We need the piece that carries a profile rail on the outer track of a travelling portal. Datum: the middle of a steel bed, 240 mm wide and 4900 mm long.

- The rail is 45 mm wide and 4665 mm long. Its underside must lie 39.5 mm above the bed, level with the other track.
- Twelve M12 rail screws, 420 mm apart on the centre line, reach down into threads in the bed.
- An end stop stands at each end on a foot 150 mm wide and 115 mm long, held by two M12 bolts at ±45 mm across and 2380 mm from the middle. It is only a back-up, but when struck it takes 19 kN, 80 mm above its foot's underside.
- Clamps on the bed leave 152 mm of width.
- A rail block loads the rail with up to 10 kN.

The hall is unheated and dusty. We need 24 a year.

The rail copies whatever it lies on, so the top face matters most and the rest can stay plain bar.

I take 150 × 40 mm bright flat bar in S355, saw it to 4900 mm, have it stress-relieved and straightened, and grind 0.5 mm off the top, which gives the 39.5 mm. Without the stress relief, drawn bar bows when one side is ground. The width of 150 mm carries the end stop's whole foot and leaves 1 mm to the clamps on each side. Bare steel would rust in the unheated hall, so the seat is painted after grinding. Only the underside, the threads, and on top the rail's strip and the places of the end stops' feet stay free of paint; these are oiled.

Strength is no issue: 10 kN under a 139 mm block on a 45 mm rail is 10,000 / (139 × 45) = 1.6 MPa. A struck end stop tips about the outer end of its foot, 70 mm beyond its bolts: 19 × 80 / 70 = 21.7 kN, or 10.9 kN on each M12 bolt. On its 84 mm² that is 129 MPa, which the bolt and a thread in S355 bear easily.

The twelve rail screws pass through 13.5 mm holes into the bed, so one screw clamps rail, seat and bed together. The four holes for the end stops are tapped M12 in the seat itself. All are drilled in a jig, so that they meet the rail and the bed.

The model, in FreeCAD:

```python
"""Rail seat."""

import FreeCAD as App
import Part
from FreeCAD import Vector

CLEAR = {3: 3.4, 4: 4.5, 5: 5.5, 6: 6.6, 8: 9, 10: 11, 12: 13.5, 16: 17.5, 20: 22}  # ISO 273 medium
GROUND = 0.5  # what is ground off the top, after the bar is stress-relieved and straightened


def row(pitch, count):
    return [pitch * (k - (count - 1) / 2) for k in range(count)]


def grid(xs, ys):
    return [(x, y) for x in xs for y in ys]


TRACK_L = 4900
SEAT_W = 150
SEAT_T = 40 - GROUND
TRACK_RAIL_HOLES = row(420, 12)
STOP_BOLTS = grid(row(90, 2), [45])
STOP_AT = 2335  # from the middle to the near end of each end stop's foot


def holes(d, points):
    """Holes through the plate."""
    return [Part.makeCylinder(d / 2, SEAT_T + 2, Vector(x, y, -1)) for x, y in points]


def along_y(ys, x=0):
    return [(x, y) for y in ys]


part = Part.makeBox(SEAT_W, TRACK_L, SEAT_T, Vector(-SEAT_W / 2, -TRACK_L / 2, 0))
part = part.cut(holes(CLEAR[12], along_y(TRACK_RAIL_HOLES)))
part = part.cut(holes(12, [(x, end * (STOP_AT + y)) for x, y in STOP_BOLTS for end in (-1, 1)]))

result = part
Part.show(result)
```
